Front cover of a 127 mm bore air cylinder, 300 a year. Depths run rearward from its front face, on the rod axis.
- Tube: 127.05 mm inside, 133.35 outside, seated at 42. The piston (126 mm) must stop at 46.5, with 21.8 kN.
- Gland: 41.22 mm spigot to 15.9; flange on the front face.
- Cushion: a 31.7 mm sleeve reaches forward to 16.5 through a floating seal, 44.45 mm over its ribs and 4.8 thick.
- Needle from the left, seen from the tube: 12.6 mm head with O-ring, 3/8-24 thread, 50° cone, 36.1 long, three turns, kept in by a 14 mm bore ring. It throttles the cushion air.
- Tie rods: four, 1/2 in, on a 104.1 mm square, 19.7 kN each.
- Top: 1/2 NPT fitting at 24.1; no taper tap.
- Below: two 5/8-11 screws at 27, 68.3 apart; mounting face 69.67 below the axis.
- Air to 17.2 bar; bay 160 mm wide.

The head has to line up gland, cushion seal and tube, so those three diameters are turned in one chucking. The blank is 6061-T6 plate milled 139.7 mm square, then black anodised; 300 a year do not repay a casting die.

The 126.92 mm pilot enters the tube with 0.13 mm of play and carries an O-ring. Its rim stops the piston at about 7 MPa. Inside the rim the face is sunk 1 mm, so air reaches the piston at once.

The gland's 41.3 mm seat runs on as the cushion chamber to 34.9. There a 3 mm wall, bored 33 mm, backs the seal and leaves 0.65 mm round the sleeve. The 14.3 mm port drilling starts at 17.0, 1.1 mm behind the gland.

A 6 mm bypass leads to the needle's 5.56 mm seat. The needle's ring sits in a 14 mm counterbore, so the O-ring passes clear of the ring groove. The port is tapped 1/2-14 NPSF, a straight thread that accepts NPT fittings.

The part in FreeCAD (millimetres):

```python
"""Head."""

import math

import FreeCAD as App
import Part
from FreeCAD import Vector

inch = 25.4
edge_break, small_break = 0.5, 0.3
drill_point = 140
bore = 5 * inch
square = 5.5 * inch
corner_r = 0.8
axis_height = 69.67  # NFPA MS4, above the mounting face
head_t = 42
tie_square = 104.1
tie_hole = 33 / 64 * inch
cord_depth, cord_width = 1.4, 2.4
pilot_d, pilot_length = bore - 0.08, 4.5
pilot_lead, lead_angle = 0.5, 30
pilot_groove_d, pilot_groove_at = bore - 2 * cord_depth, 0.5
recess_d, recess_depth = 105, 1
chamber_d = 1.5 * inch
gland_seat_d, gland_seat_lead = 1.625 * inch, 1.5
cushion_groove_d, cushion_groove_w = 1.75 * inch, 5.6
backing_d, backing_t = 33, 3  # the wall that carries a cushion seal's whole flat face
head_lip = 2
head_port_at = 24.1
port_thread = 20.9
port_thread_depth = 18  # a fitting is hand tight at 5.4, and wrench tight three turns on at 10.8
port_drill, port_drill_depth = 18.45, 23  # 0.2 over the usual 23/32 in, to ease the tap's cut
passage_d, passage_depth = 9 / 16 * inch, 58
mount_across = 68.3
head_mount_at = 27
mount_thread = 5 / 8 * inch
mount_depth = 23.8
mount_drill, mount_drill_depth = 17 / 32 * inch, 31
head_needle_at = 18.5
needle_bore, needle_bore_depth = inch / 2, 15
needle_thread = 3 / 8 * inch
needle_thread_depth, needle_drill, needle_drill_depth = 30.5, 8.5, 38
seat_d, seat_hole_depth = 7 / 32 * inch, 53.5
bypass_d, bypass_depth = 6, 34.5
needle_ring_bore, needle_ring_bore_depth, needle_lead = 14, 3.5, 1
needle_ring_groove_d = 14.6
needle_ring_groove_w = 1.1
needle_ring_at = 1.6
seat_depth = needle_drill_depth + (needle_drill - seat_d) / 2 / math.tan(math.radians(drill_point / 2))
head_groove_at = head_t + pilot_length - recess_depth - head_lip - cushion_groove_w
head_backing_at = head_groove_at - backing_t


def half_section(*corners):
    """Half of a round piece's section, from (diameter, z) corners."""
    points = [Vector(d / 2, 0, z) for d, z in corners]
    return Part.Face(Part.makePolygon(points + points[:1]))


def ring_section(inner, outer, z, width):
    return half_section((inner, z), (outer, z), (outer, z + width), (inner, z + width))


def revolved(section):
    """The round solid of a half section, about the z axis."""
    turned = section.revolve(Vector(0, 0, 0), Vector(0, 0, 1), 360)
    return Part.makeSolid(turned.Shells[0])


def placed(shape, point, direction):
    """A copy of the shape with its origin at point and its z axis along direction."""
    placement = App.Placement(point, App.Rotation(Vector(0, 0, 1), direction))
    return shape.transformed(placement.toMatrix())


def rim(part, d, z):
    """The round edges of diameter d that lie at height z."""
    return [e for e in part.Edges if isinstance(e.Curve, Part.Circle)
            and abs(2 * e.Curve.Radius - d) < 0.01 and abs(e.Curve.Center.z - z) < 0.01]


def flare(length, angle):
    """What a cone of that half angle gains in diameter over its length."""
    return 2 * length * math.tan(math.radians(angle))


def tapped_hole(thread, depth, drill, drill_depth, angle=drill_point):
    """A countersunk blind tapped hole, down from z = 0."""
    point = drill / 2 * math.tan(math.radians(90 - angle / 2))
    return revolved(half_section((0, 0), (thread + 2 * edge_break, 0), (thread, -edge_break), (thread, -depth),
                                 (drill, -depth), (drill, -drill_depth), (0, -drill_depth - point)))


def square_block(thickness):
    """The head's square block; the mounting face is toward -y."""
    block = Part.makeBox(square, square / 2 + axis_height, thickness, Vector(-square / 2, -axis_height, 0))
    block = block.makeFillet(corner_r, [e for e in block.Edges if abs(e.CenterOfMass.z - thickness / 2) < 0.01])
    block = block.makeChamfer(edge_break, [e for e in block.Edges if abs(e.CenterOfMass.z - thickness / 2) > 0.01])
    # The tie rod holes' chamfers are small, to stay clear of the tube's seat
    for x in (-tie_square / 2, tie_square / 2):
        for y in (-tie_square / 2, tie_square / 2):
            block = block.cut(Part.makeCylinder(tie_hole / 2, thickness + 2, Vector(x, y, -1)))
    return block.makeChamfer(small_break, rim(block, tie_hole, 0) + rim(block, tie_hole, thickness))


def port_hole():
    hole = tapped_hole(port_thread, port_thread_depth, port_drill, port_drill_depth)
    passage = Part.makeCylinder(passage_d / 2, passage_depth, Vector(0, 0, 0), Vector(0, 0, -1))
    return hole.fuse(passage).removeSplitter()


def needle_hole():
    """The O-ring passes clear of the retaining ring's groove, and a cone leads it into its own bore."""
    hole = revolved(half_section((0, 0), (needle_ring_bore + 2 * edge_break, 0), (needle_ring_bore, -edge_break),
                                 (needle_ring_bore, -needle_ring_bore_depth),
                                 (needle_bore + flare(needle_lead, lead_angle), -needle_ring_bore_depth),
                                 (needle_bore, -needle_ring_bore_depth - needle_lead),
                                 (needle_bore, -needle_bore_depth), (needle_thread, -needle_bore_depth),
                                 (needle_thread, -needle_thread_depth), (needle_drill, -needle_thread_depth),
                                 (needle_drill, -needle_drill_depth), (seat_d, -seat_depth),
                                 (seat_d, -seat_hole_depth), (0, -seat_hole_depth)))
    groove = revolved(ring_section(needle_bore - 1, needle_ring_groove_d, -needle_ring_at, -needle_ring_groove_w))
    return hole.fuse(groove).removeSplitter()


def cover_body(thickness, port_at, mount_at, needle_at, needle_side):
    """The head before its middle is bored. z runs from the front face toward the tube, and the port faces +y."""
    top = thickness + pilot_length
    # Tube pilot with its O-ring groove; the piston lands on the rim round the recess
    pilot = revolved(half_section((0, thickness), (pilot_d, thickness), (pilot_d, top - pilot_lead),
                                  (pilot_d - flare(pilot_lead, lead_angle), top), (recess_d + 2 * recess_depth, top),
                                  (recess_d, top - recess_depth), (0, top - recess_depth)))
    cover = square_block(thickness).fuse(pilot).removeSplitter()
    cover = cover.cut(revolved(ring_section(pilot_groove_d, bore, thickness + pilot_groove_at, cord_width)))
    cover = cover.cut(placed(port_hole(), Vector(0, square / 2, port_at), Vector(0, 1, 0)))
    mount_hole = tapped_hole(mount_thread, mount_depth, mount_drill, mount_drill_depth)
    for side in (-1, 1):
        cover = cover.cut(placed(mount_hole, Vector(side * mount_across / 2, -axis_height, mount_at), Vector(0, -1, 0)))
    cover = cover.cut(placed(needle_hole(), Vector(needle_side * square / 2, 0, needle_at), Vector(needle_side, 0, 0)))
    # Bypass from the piston's side to the needle
    bypass = Part.makeCylinder(bypass_d / 2, top - needle_at,
                               Vector(needle_side * (square / 2 - bypass_depth), 0, needle_at))
    return cover.cut(bypass)


floor = head_t + pilot_length - recess_depth
head = cover_body(head_t, head_port_at, head_mount_at, head_needle_at, -1)
# The gland's seat runs on as the cushion chamber, up to the wall that backs the seal
head = head.cut(revolved(half_section(
    (0, 0), (gland_seat_d + flare(gland_seat_lead, lead_angle), 0), (gland_seat_d, gland_seat_lead),
    (gland_seat_d, head_backing_at), (backing_d, head_backing_at), (backing_d, head_groove_at),
    (cushion_groove_d, head_groove_at), (cushion_groove_d, head_groove_at + cushion_groove_w),
    (chamber_d, head_groove_at + cushion_groove_w), (chamber_d, floor), (0, floor))))
head = head.makeChamfer(edge_break, rim(head, chamber_d, floor))
head = head.makeChamfer(small_break, rim(head, backing_d, head_groove_at))

result = head
Part.show(result)
```
